- Closes the right side of a sumo robot and carries its front cover, deck and one sensor.
- Datum: x right from the middle, y back from the front edge, z up from the floor.
- Base: top at z 3. M2.5 screws from below at x 43.5: y 27 and 57 hold the wall; y 49 passes to the sensor.
- Cover: M2.5 screws at x 45.5, into a 50° face at y 27.4, z 16.9 and a 25° face at y 47, z 36.
- Sensor: 17.5 wide, 10.5 high, 10 deep, centred on y 53, foot at z 9, looking out at x 48.3.
- Deck: side at x 46.3, M2.5 screws from outside at y/z 60/26 and 95.8/34; its lug stands on the wall at z 22.5.
- Controller: edge at x 46, from y 56 back.
- Tyre: 33.6 diameter at y 82.7, z 16.5.
- Three 1.3 wires rise inside, near y 38.
- Room: x 40.3 to 49.9, y 18.5 to 100.
- Ram: 50 N through the cover.
- 200 a year.

One piece has to be thin beside the controller and thick where screws bite, which suits a print in PETG. It is printed lying on its flat outer face, so blows from the front run along the layers and the thick zones simply build up.

The outer face is at x 48.5. Beside the controller the wall is 2.2 thick, which leaves 0.3 to the board. Under the cover it is 7, enough for brass inserts in 3.2 bores. The foot is 8 thick and ends at z 9, where the sensor stands on it in a window with 0.2 of play a side.

The thick part stops at z 22.5 behind y 52 and so forms the shelf for the deck's lug. A channel 8.5 wide lets the three wires rise, with 3.5 mm left under the cover. The arch has a radius of 17.7, 0.9 clear of the tyre. Countersinks keep the deck's screws flush outside.

CAD program (CadQuery, mm):

```python
"""Right wall."""

import cadquery as cq
from math import cos, radians, sin, sqrt, tan


def step(point, angle, length):
    """The point (y, z) that lies length further on, at angle above the level."""
    return point[0] + length * cos(radians(angle)), point[1] + length * sin(radians(angle))


WIDTH = 97
LENGTH = 99.5  # half a millimetre inside the class gauge
FLOOR_GAP = 1
BASE_T = 2
BASE_Z = FLOOR_GAP + BASE_T
PLAY = 0.2  # a side, between a print and what it locates
M25_CLEAR = 2.9
SINK_D = 5.6  # ISO 10642 head
INSERT_BORE, INSERT_HOLE = 3.2, 5  # its hole is 0.3 under the knurls, which melt into the wall
BLADE_L = 25
BLADE_ANGLE = 30
BLADE_BACK = step((0, 0), BLADE_ANGLE, BLADE_L)
SEAT_BACK = 18.5
COVER_T, BEND_R = 1.2, 2
COVER_ANGLE = 50
STRIP_ANGLE = 25
COVER_FOOT = step(BLADE_BACK, 0, 0.5)
KNEE_AT = 28.5
STRIP_L = 18
CORNER_R = 1
COVER_SCREW_X, LOW_SCREW_AT, TOP_SCREW_AT = 45.5, 6.8, 6.6
KNEE = step(COVER_FOOT, COVER_ANGLE, KNEE_AT)
WALL_TOP, WALL_CORNER = 45.5, 63.5
WALL_T, WALL_THICK, FOOT_T = 2.2, 7, 8  # beside the controller, under the cover, on the base
THICK_BACK, SHELF_Z = 52, 22.5
CHANNEL, CHANNEL_RIM = (33.5, 42), 3.5  # from and to, and what stays under the cover: a way for the edge sensor's wires
WALL_SCREW_X, WALL_SCREW_Y = 43.5, 27
TIES = [(60, 26), (95.8, 34)]  # (y, z) of the screws into the deck
TYRE_D = 33
TYRE_GROWTH = 0.3
AXLE_Y, AXLE_Z = LENGTH - TYRE_D / 2 - TYRE_GROWTH, TYRE_D / 2
ARCH_R, SKIRT_Z = TYRE_D / 2 + TYRE_GROWTH + 0.9, 28
CASE_W = 17.5
CASE_H = 10.5
CASE_SCREW = (-4, 4.8)
SENSOR_Z = 9
FLANK_Y = 53
SENSOR_HOLES = [(WALL_SCREW_X, FLANK_Y - side * CASE_SCREW[0]) for side in (1, -1)]


def under_cover(point, angle):
    return step(point, angle - 90, COVER_T)


def slope_z(y, depth):
    """The height at y of the plane that lies depth under the face of the cover's slope."""
    return COVER_FOOT[1] + (y - COVER_FOOT[0]) * tan(radians(COVER_ANGLE)) - depth / cos(radians(COVER_ANGLE))


def on_slope(point, angle, x=0):
    normal = (0, -sin(radians(angle)), cos(radians(angle)))
    return cq.Workplane(cq.Plane(origin=(x, *point), xDir=(1, 0, 0), normal=normal))


def corner(point, depth):
    """Selects the edge across a plate of this depth, at point (y, z)."""
    return cq.selectors.NearestToPointSelector((WIDTH / 2 - depth / 2, *point))


COVER_SCREW_SEATS = [(step(COVER_FOOT, COVER_ANGLE, LOW_SCREW_AT), COVER_ANGLE), (step(KNEE, STRIP_ANGLE, TOP_SCREW_AT), STRIP_ANGLE)]

outside = cq.Workplane("YZ", origin=(WIDTH / 2, 0, 0))
low, nose = under_cover(COVER_FOOT, COVER_ANGLE), (SEAT_BACK, slope_z(SEAT_BACK, COVER_T))
knee = step(low, COVER_ANGLE, KNEE_AT - COVER_T * tan(radians(COVER_ANGLE - STRIP_ANGLE) / 2))
tip = under_cover(step(KNEE, STRIP_ANGLE, STRIP_L + PLAY), STRIP_ANGLE)
arch = AXLE_Y - ARCH_R
arch_end = AXLE_Y + sqrt(ARCH_R**2 - (SKIRT_Z - AXLE_Z) ** 2)

side = (
    outside.moveTo(SEAT_BACK, BASE_Z)
    .lineTo(arch, BASE_Z)
    .lineTo(arch, AXLE_Z)
    .threePointArc((AXLE_Y, AXLE_Z + ARCH_R), (arch_end, SKIRT_Z))
    .lineTo(LENGTH, SKIRT_Z)
    .lineTo(LENGTH, WALL_TOP)
    .lineTo(WALL_CORNER, WALL_TOP)
    .lineTo(*tip)
    .lineTo(*knee)
    .lineTo(*nose)
    .close()
    .extrude(-WALL_T)
)
side = side.edges(corner(knee, WALL_T)).fillet(BEND_R + COVER_T)
side = side.edges(corner((LENGTH, WALL_TOP), WALL_T)).fillet(CORNER_R)

# carries the cover and the deck's front lug
thick_top = knee[1] + (THICK_BACK - knee[0]) * tan(radians(STRIP_ANGLE))
thick = (
    outside.polyline([(SEAT_BACK, BASE_Z), (arch, BASE_Z), (arch, SHELF_Z), (THICK_BACK, SHELF_Z), (THICK_BACK, thick_top), knee, nose])
    .close()
    .extrude(-WALL_THICK)
    .edges(corner(knee, WALL_THICK))
    .fillet(BEND_R + COVER_T)
)
channel_top = [(y, slope_z(y, COVER_T + CHANNEL_RIM)) for y in reversed(CHANNEL)]
channel = (
    outside.polyline([(y, BASE_Z) for y in CHANNEL] + channel_top)
    .close()
    .extrude(-WALL_THICK)
    .edges(corner(channel_top[0], WALL_THICK))
    .fillet(BEND_R)
)
thick = thick.cut(channel)

foot_front = SEAT_BACK + (SENSOR_Z - nose[1]) / tan(radians(COVER_ANGLE))
foot = (
    outside.polyline([(SEAT_BACK, BASE_Z), (arch, BASE_Z), (arch, SENSOR_Z), (foot_front, SENSOR_Z), nose])
    .close()
    .extrude(-FOOT_T)
)

wall = side.union(thick).union(foot)

# window for the flank sensor
wall = wall.cut(
    cq.Workplane("XY", origin=(WIDTH / 2, FLANK_Y, SENSOR_Z))
    .box(2 * FOOT_T, CASE_W + 2 * PLAY, CASE_H + PLAY, centered=(True, True, False))
)
for at, angle in COVER_SCREW_SEATS:
    wall = wall.cut(on_slope(under_cover(at, angle), angle, COVER_SCREW_X).circle(INSERT_BORE / 2).extrude(-INSERT_HOLE))
wall = wall.cut(
    cq.Workplane("XY", origin=(WALL_SCREW_X, WALL_SCREW_Y, BASE_Z)).circle(INSERT_BORE / 2).extrude(INSERT_HOLE)
)
# one takes an insert, the other the sensor's screw
wall = wall.cut(
    cq.Workplane("XY", origin=(0, 0, BASE_Z))
    .pushPoints(SENSOR_HOLES)
    .circle(INSERT_BORE / 2)
    .extrude(SENSOR_Z - BASE_Z)
)
wall = wall.copyWorkplane(outside).pushPoints(TIES).cskHole(M25_CLEAR, SINK_D, 90, depth=WALL_T)

result = wall
```
